The front of a drawout circuit breaker must carry a permanent warning that an attendant can read before touching the handle. It sits low on a flat, black-painted steel cover, where an area 170 wide and 190 high is free, and the cover may not be pierced for it. The place is indoors and dry, hands and sleeves brush past it, and 400 are needed a year.

Nothing may come through the cover, so screws and rivets are out, and the plate is held by adhesive over its whole back. That favours a thin, light sheet: aluminium, 0.46 thick, lies flat on the cover and has hardly an edge to catch on.

I make it 135 × 40, a wide strip that suits one or two lines of large lettering and leaves free cover all round. The corners have a radius of 6, because sharp ones would snag sleeves and start to peel. Light paint stands out from the black cover.

At 400 a year a blanking die is not worth having. The outline is laser-cut from sheet and then painted. The warning is screen-printed on the paint in black, under a clear lacquer, so that passing hands and sleeves do not wear it away.

The model, in CadQuery:

```python
"""Caution plate."""

import cadquery as cq

CAUTION = (135, 40)
CAUTION_T = 0.46

# Seen from the front; it extrudes toward the front.
result = (
    cq.Workplane("XZ")
    .rect(*CAUTION)
    .extrude(CAUTION_T)
    .edges("|Y")
    .fillet(6)
)
```
